This pulley tilts a robot's hand. Distances are from the rear face of the arm plate; angles are at mid travel, from the line toward a home switch.

- Belt: AT3, 6 mm wide, from 2.5 to 8.5 mm, driven by a 15-tooth pinion at 2.33:1. It must not run off rearward.
- Hand sleeve: a hexagon, 12.94 mm across flats, up to 4.5 mm, then an M12 × 1 thread to 9.5 mm. Its nut is 17 mm across flats and 4 mm thick.
- Bearing inner ring: 17.9 mm across, flush with the plate. The nut clamps the pulley against it.
- Stop pin: 2.5 mm across, standing 1.7 mm out of the plate at radius 14.5, 45°. Travel is ±103°.
- Home magnet: 5 × 3 mm, facing the plate at radius 12, −100°.
- Another pulley turns at 10.5 mm.
- Torque: 1.24 Nm. 100 a year.

Everything has to fit in the 10.5 mm before the next pulley, so the nut goes inside this one. A 24 mm bore takes it from the rear. It bears at 5.5 mm, 1 mm beyond the end of the sleeve's hexagon, so it always clamps the pulley.

The ratio gives 35 teeth, 33 mm over the tips and 7 mm wide. A 27 mm spigot behind them carries a separate flange that keeps the belt on; a solid flange would stand in the hob's way.

On the plate side, only a small boss touches the bearing's inner ring, and the rest stays 0.3 mm off the plate. An arc cut 1.7 mm deep gives the stop pin its 206° of travel. The magnet's pocket lies in the part of the face that the arc leaves whole.

The 13 mm hexagon engages over 4.5 mm, and 1.24 Nm presses it with about 10 MPa. Aluminium 6061-T6 is enough. The blank is turned, broached, hobbed and finished on the mill.

The part in CadQuery (millimetres):

```python
"""Pitch pulley. The arm plate's rear face is at z = -35.5, and +z points toward the plate.
Angles run anticlockwise seen from the plate, and are 90 degrees more than the brief's.
Only PITCH_STOP keeps the brief's 45 degrees; pitch_groove adds the 90."""

import math
import cadquery as cq


def ring_of(diameter, angles):
    return [(diameter / 2 * math.cos(math.radians(a)), diameter / 2 * math.sin(math.radians(a))) for a in angles]


def tip_diameter(belt, teeth):
    pitch, pitch_line, _ = belt
    return round(teeth * pitch / math.pi - 2 * pitch_line, 2)


PITCH_RANGE = (-100, 100)
OVERRUN = 3  # the hand meets a hard stop so many degrees beyond each end of its range
# pitch, pitch line, and the width of a pulley's groove at its tips
AT3 = (3, 0.205, 2.5)  # for a belt 10 wide; the one here is 6 wide, and may pull about 360 N, with 24 N on each tooth in mesh
GROOVE_DEPTH, GROOVE_FLANK, TOOTH_RADIUS = 1, 25, 0.2
CHEEK = 0.8
STOP_PLAY = 0.5
PITCH_HOME = PITCH_RANGE[1]
SMALL_MAGNET = (5, 3)
GLUE_GAP = 0.1
PITCH_TEETH = 35
WALL = 1.5
WINDOW = 1
FORE_FRONT = -21
FORE_CORE = 12
FORE_CORE_FRONT = FORE_FRONT - WALL - WINDOW
FORE_CORE_REAR = FORE_CORE_FRONT - FORE_CORE
PITCH_HEX = 13
WRIST_FLANGE = (35, 27)
PITCH_START = -44.5 - CHEEK
PITCH_OUTSIDE = [(WRIST_FLANGE[1], -44.5), (tip_diameter(AT3, PITCH_TEETH), -37.5), (30.8, -35.8), (18.1, FORE_CORE_REAR)]  # diameter, end
PITCH_BORE = (24, -41)
FLANGE_EDGE, BORE_EDGE = 0.2, 0.3
PITCH_STOP = (14.5, 45, 2.5)  # radius, angle and diameter of a dowel that runs in an arc groove
PITCH_MAGNET = ring_of(24, [90 - PITCH_HOME])[0]


def stop_groove(stop, limits, zero=0):
    """The way that a stop pin goes in the piece that turns against it; at the axis's zero it lies so many degrees on from its own angle."""
    radius, angle, pin = stop
    sweep = limits[1] - limits[0] + 2 * OVERRUN - math.degrees(STOP_PLAY / radius)
    middle = angle + zero - sum(limits) / 2
    angles = (middle - sweep / 2, middle, middle + sweep / 2)
    width = pin + STOP_PLAY
    outer = ring_of(2 * radius + width, angles)
    inner = ring_of(2 * radius - width, angles)
    return (
        cq.Workplane("XY")
        .moveTo(*outer[0])
        .threePointArc(outer[1], outer[2])
        .tangentArcPoint(inner[2], relative=False)
        .threePointArc(inner[1], inner[0])
        .tangentArcPoint(outer[0], relative=False)
        .close()
    )


def involute(base, r):
    return math.tan(angle := math.acos(min(base / r, 1))) - angle


def toothed(belt, teeth):
    """A pulley's section, with a groove on +x."""
    pitch, _, groove = belt
    tip, base = tip_diameter(belt, teeth) / 2, teeth * pitch / 2 / math.pi * math.cos(math.radians(GROOVE_FLANK))
    root, mouth = tip - GROOVE_DEPTH, math.degrees(math.asin(groove / 2 / tip))
    floor = mouth - math.degrees(involute(base, tip) - involute(base, root))
    corners = ((tip, -mouth), (root, -floor), (root, floor), (tip, mouth))
    points = [ring_of(2 * r, [360 * k / teeth + angle])[0] for k in range(teeth) for r, angle in corners]
    return cq.Sketch().polygon(points + points[:1]).vertices().fillet(TOOTH_RADIUS)


def pitch_groove():
    return stop_groove(PITCH_STOP, PITCH_RANGE, 90)


teeth_start, teeth_end, face, end = (z for _, z in PITCH_OUTSIDE)
flange, _, shoulder, spigot = (diameter for diameter, _ in PITCH_OUTSIDE)
bore, bore_end = PITCH_BORE

pulley = (
    cq.Workplane("XY", origin=(0, 0, PITCH_START))
    .circle(flange / 2)
    .extrude(teeth_start - PITCH_START)
    .faces("<Z")
    .edges()
    .chamfer(FLANGE_EDGE)
    .faces(">Z")
    .workplane()
    .placeSketch(toothed(AT3, PITCH_TEETH))
    .extrude(teeth_end - teeth_start)
    .faces(">Z")
    .workplane()
    .circle(shoulder / 2)
    .extrude(face - teeth_end)
    .faces(">Z")
    .workplane()
    .circle(spigot / 2)
    .extrude(end - face, taper=45)
)
pulley = (
    pulley.faces("<Z")
    .workplane()
    .hole(bore, bore_end - PITCH_START)
    .faces("<Z")
    .edges(cq.selectors.RadiusNthSelector(0))
    .chamfer(BORE_EDGE)
    .faces(">Z")
    .workplane()
    .polygon(6, PITCH_HEX / math.cos(math.pi / 6))
    .cutThruAll()
)
magnet_pocket = (
    cq.Workplane("XY", origin=(0, 0, face))
    .center(*PITCH_MAGNET)
    .circle((SMALL_MAGNET[0] + GLUE_GAP) / 2)
    .extrude(-SMALL_MAGNET[1])
)
pulley = pulley.cut(magnet_pocket).cut(pitch_groove().extrude(face - teeth_end).translate((0, 0, teeth_end)))

result = pulley
```
